The left outer wing of a 19 kg surveillance drone needs its upper surface, 1,120 mm long from the root, with a straight leading edge, a chord that tapers from 320 to 175 mm, and an outside crest 31.8 mm high at the root and 17.8 mm at the tip, a third of the way back. It lies on ribs 0, 70, 240, 440, 640, 870 and 1,095 mm from the root and on spanwise stringers 36, 92, 130, 170 and 210 mm behind the leading edge, on a 3 mm web just ahead of the hinge line and on a 10 mm dowel that backs the front seam, meets the lower skin at both edges, and leaves free an aileron that spans 60 to 800 mm, hinges at 80% of the chord and swings 20° each way on an 18 mm wide strip of aramid cloth, glued across the gap on top of this skin and the aileron. A pull-up puts 230 N of lift on the wing and this surface in compression; it works outdoors, every gram counts, and 120 are needed a year.

The surface is large, smooth and gently curved, so I vacuum form it from polycarbonate in a hollow tool, which gives the outside its shape, then trim and paint it. The 8 mm ahead of the aileron's cut-out are masked, so that the hinge's cloth is glued to bare polycarbonate and not to paint.

The wall is 0.8 mm. Over 0.24 m² that weighs about 0.23 kg, and every further 0.8 mm would add as much again. Ribs and stringers supply the stiffness: a flat strip 40 mm wide between two of the rear stringers buckles at about 3.8 x (0.8/40)² = 0.15% strain. The 56 mm behind the first stringer rely on their curve as well.

The aileron's cut-out starts 1 mm ahead of the hinge line and leaves 1.5 mm at each end of the aileron. The skin keeps its full chord inboard and outboard of it. Its edge stops 0.075 mm above the section's base plane, which is this skin's half of the glue line to the lower one.

The part in CadQuery (millimetres):

```python
"""Left upper skin."""

import math
import cadquery as cq

SKIN = 0.8
SEAM = 0.075
INCIDENCE = 2
ROOT_CHORD = 320
TIP_CHORD = 175
PANEL = 1120
EDGE = 0.8  # half the trailing edge
AILERON, AILERON_AT = (60, 800), 0.8
TAPER = (TIP_CHORD - ROOT_CHORD) / PANEL
STRAIGHT = {1: 0.72, -1: 0.14}


def arch(f, chord, height, crest, straight):
    """Height of a convex surface at the fraction f of the chord: round nose, crest, and a straight run to the trailing edge."""
    if f < crest:
        s = math.sqrt(f / crest)
        return (height * chord + EDGE) * (1.15 * s + 0.7 * s ** 2 - 0.85 * s ** 3)
    fall = lambda g: (min(g, straight) - crest) ** 2 + 2 * (straight - crest) * max(g - straight, 0)
    return height * chord * (1 - fall(f) / fall(1)) + EDGE


def end(y):
    return ROOT_CHORD + TAPER * y


def hinge(y):
    return AILERON_AT * end(y)


def height(f, chord, side):
    if side > 0:
        return arch(f, chord, 0.097, 0.33, STRAIGHT[side])
    return -(EDGE + chord * (1 - f) * math.tan(math.radians(INCIDENCE))) * math.sqrt(1 - (1 - min(f / STRAIGHT[side], 1)) ** 2)


def section(y, wall=0.0):
    """The section as a wire, nose at x = 0; with a wall, the room inside."""
    chord = end(y)
    curve = lambda s: cq.Vector(chord * s * s, height(s * s, chord, 1 if s > 0 else -1), 0)
    point = lambda s: curve(s) + (curve(s + 1e-4) - curve(s - 1e-4)).normalized().cross(cq.Vector(0, 0, 1)) * wall
    low, high = -math.sqrt(STRAIGHT[-1]), math.sqrt(STRAIGHT[1])
    steps = [low * k / 9 for k in range(9, 0, -1)] + [high * k / 14 for k in range(15)]
    last = math.sqrt(1 - (1 + (wall - 0.7) * 10) / chord) if wall > 0 else 1
    return (
        cq.Workplane("XZ", origin=(0, y, 0))
        .spline([point(s) for s in steps], parameters=steps)
        .polyline([point(last), point(-last)], includeCurrent=True)
        .close()
        .val()
    )


def solid(y0, y1, wall=0.0):
    return cq.Workplane(obj=cq.Solid.makeLoft([section(y, wall) for y in (y0, y1)], True))


def behind_hinge(y0, y1, radius):
    """The room behind the hinge, with rounded front corners."""
    return (
        cq.Workplane("XY", origin=(0, 0, -60))
        .polyline([(hinge(y0) - 1, y0), (end(y0) + 20, y0), (end(y1) + 20, y1), (hinge(y1) - 1, y1)])
        .close()
        .extrude(120)
        .edges("|Z")
        .filter(lambda e: e.Center().x < hinge(e.Center().y))
        .fillet(radius)
    )


upper_half = cq.Workplane("XY", origin=(-10, -5, SEAM)).box(1510, PANEL + 10, 60 - SEAM, centered=False)
aileron_gap = behind_hinge(AILERON[0] - 1.5, AILERON[1] + 1.5, 2.2)

right_upper_skin = (
    solid(0, PANEL)
    .cut(solid(-1, PANEL + 1, SKIN))
    .intersect(upper_half)
    .cut(aileron_gap)
)

result = right_upper_skin.mirror("XZ")
```
